Your part is the fixed plate that a brake's friction disc is pressed against. Its disc side is zero, on the shaft's axis, with angles from the horizontal.

The disc rubs between 85 and 105 mm across, pressed on with 980 N, and passes 13 N m into the plate. Three 8 mm posts with M4 screws on their centre lines carry the plate, on a 115 mm circle at 45, 165 and 285 degrees. A hub 60.5 mm across turns through the middle.

Three M5 cap screws with 8.5 mm heads lie below the plate, on a 127 mm circle at 30, 150 and 270 degrees, and must be fitted past it. Motor leads 3.4 mm thick cross the top with their centres 61.5 mm above the axis. Cast resin begins at 5.3 mm, and the frame's bore is 138 mm. 5,000 a year.

A flat steel ring does this job: blanked from S235, ground flat because the disc rubs on it, then drilled, countersunk and zinc plated.

It is 126 mm across with an 80 mm bore, so the whole 85 to 105 mm band is backed and the hub turns free. The thickness is 4 mm. The M4 screws are countersunk flush, which leaves 1.3 mm to the resin; raised heads would strike it. The torque puts only 13 / 0.0575 / 3 = 75 N on each post.

Three 10 mm notches in the rim let the 8.5 mm screw heads and their key pass, so the finished brake can be screwed down as a unit. The top is cut to a flat 58 mm above the axis, which leaves 1.8 mm under the leads.

The model, in build123d:

```python
"""Brake plate."""

import math
from build123d import *

CLEAR_DRILL = {2.5: 2.9, 3: 3.4, 4: 4.5, 5: 5.5, 6: 6.6, 10: 11}
BRAKE_PCD = 127
BRAKE_SCREW_ANGLE = 30
BRAKE_D = 126
SCALLOP_D, BRAKE_PLATE_FLAT = 10, 58  # ways for the brake's screws, and for the phase leads
SPRING_PCD = 115
SPACER_ANGLES = [45, 165, 285]
BRAKE_PLATE_T = 4
BRAKE_PLATE_BORE = 80
SINK_D = 9


def polar(radius, degrees):
    return radius * math.cos(math.radians(degrees)), radius * math.sin(math.radians(degrees))


def half_section(points):
    """The face of (radius, z) points that a round piece is revolved from; a third number rounds that corner."""
    face = Face(Wire.make_polygon([p[:2] for p in points]))
    for r, z, radius in (p for p in points if len(p) == 3):
        face = face.fillet_2d(radius, face.vertices().sort_by_distance((r, z, 0))[:1])
    return Plane.XZ * face


def ring_section(bore, outside, z0, z1, edge=0.0):
    """Half section of a plain ring, with broken edges if asked."""
    a, b = bore / 2, outside / 2
    if not edge:
        return half_section([(a, z0), (b, z0), (b, z1), (a, z1)])
    return half_section([(a + edge, z0), (b - edge, z0), (b, z0 + edge), (b, z1 - edge), (b - edge, z1), (a + edge, z1), (a, z1 - edge), (a, z0 + edge)])


BRAKE_PLACES = [polar(BRAKE_PCD / 2, BRAKE_SCREW_ANGLE + 120 * k) for k in range(3)]
SPACER_PLACES = [polar(SPRING_PCD / 2, a) for a in SPACER_ANGLES]

with BuildPart() as plate:
    revolve(ring_section(BRAKE_PLATE_BORE, BRAKE_D, 0, BRAKE_PLATE_T), Axis.Z)
    with Locations(*BRAKE_PLACES):
        Hole(SCALLOP_D / 2)
    split(bisect_by=Plane((0, BRAKE_PLATE_FLAT, 0), z_dir=(0, 1, 0)), keep=Keep.BOTTOM)
    with Locations(*[(x, y, BRAKE_PLATE_T) for x, y in SPACER_PLACES]):
        CounterSinkHole(CLEAR_DRILL[4] / 2, SINK_D / 2, counter_sink_angle=90)

result = plate.part
```
